Under each leaf of the hinge contact in our fuse cutout we want a second spring that pushes it against the trunnion's lobe. It should add about 9 N when the holder is closed and follow as the lobe moves away. It carries no current by design. Each cutout has two; we make 40,000 a year.

Datum: the axis of the 3 mm rivet that holds the contact leaf, at that leaf's underside; x toward the lobe, z up. The underside is flat to x = 7.6, then slopes down at 38° to its end at x = 48.4, with a bend radius of 4 mm. The lobe presses 4 mm short of the end, and has by then pushed the leaf back by 5.9 mm.

To one side, the hinge's cheek is 5.75 mm from the leaf's middle line. To the other, the holder's ferrule passes at 7.25 mm when it is lifted out. The place is open to rain and salt air, and the spring stays loaded for years.

This spring only has to copy the contact leaf's shape and push, so it is a plain strip of stainless spring steel, 10.5 x 0.8 mm, which stays 0.5 mm clear of the cheek and 2 mm clear of the ferrule's path.

It shares the contact leaf's rivet through a 3.2 mm hole, and its heel reaches 6 mm behind that. Its inner bend radius is 3.2 mm, so its outer face has the 4 mm of the leaf above and the two nest.

The strip is formed 7° closer to the lobe than it sits when closed. Over a lever of about 55 mm this gives 3 x 190,000 x 0.45 x 5.9 / 55³ = 9 N, at 3 x 190,000 x 0.8 x 5.9 / (2 x 55²) = 445 MPa in the full width. At the rivet hole 7.3 mm of the width is left, so the stress there can reach 445 x 10.5 / 7.3 = 640 MPa. Full-hard 301, which yields at about 965 MPa, can hold that.

It is pierced and sheared from strip of the finished width, then formed and passivated. The shape drawn is the pressed one.

The model, in build123d:

```python
"""Backup leaf.

The origin is on the axis of the trunnion's pivot, at the leaf's middle line.
The rivet datum lies at x = -62, z = 25.5; x and z point the same way.
"""

from math import cos, radians, sin, tan
from build123d import *

ARM_Z = 178
ARM_T = 10
ARM_FACE = ARM_Z + ARM_T
SMALL_HOLE = 3.2
PIVOT_Z = -223
HINGE_BASE_T = 8
HINGE_SEAT = -ARM_FACE - PIVOT_Z
HINGE_UNDER = HINGE_SEAT - HINGE_BASE_T
CAM_R = 21
CAM_TO = 152
LOBE_R = 10
LEAF_T = 1.5
LEAF_W = 10.5
LEAF_R = 4
BACKUP_T = 0.8
LEAF_SLOPE = 38
LEAF_TIP = 4
LEAF_HEEL = -68
LEAF_RIVET_X = -62


def turned(x, y, angle):
    a = radians(angle)
    return x * cos(a) - y * sin(a), x * sin(a) + y * cos(a)


LOBE = turned(CAM_R - LOBE_R, 0, CAM_TO)


def bent_strip(path, thickness, radius, width):
    """A strip along a path in XZ, with this inner radius at its bends."""
    with BuildPart() as strip:
        with BuildSketch(Plane.XZ):
            with BuildLine():
                FilletPolyline(path, radius=radius + thickness / 2)
            trace(line_width=thickness)
        extrude(amount=width / 2, both=True)
    return strip.part


def leaf_path(heel, inset):
    """Flat under the hinge's base, then down a slope past the lobe, at this inset from both."""
    x, z, _ = Vector(LOBE) + Vector(turned(LEAF_TIP, -LOBE_R - inset, -LEAF_SLOPE))
    level = HINGE_UNDER - inset
    return [(heel, level), (x - (level - z) / tan(radians(LEAF_SLOPE)), level), (x, z)]


with BuildPart() as leaf:
    add(bent_strip(leaf_path(LEAF_HEEL, LEAF_T + BACKUP_T / 2), BACKUP_T, LEAF_R - BACKUP_T, LEAF_W))
    with Locations((LEAF_RIVET_X, 0, HINGE_UNDER)):
        Hole(SMALL_HOLE / 2)

result = leaf.part
```
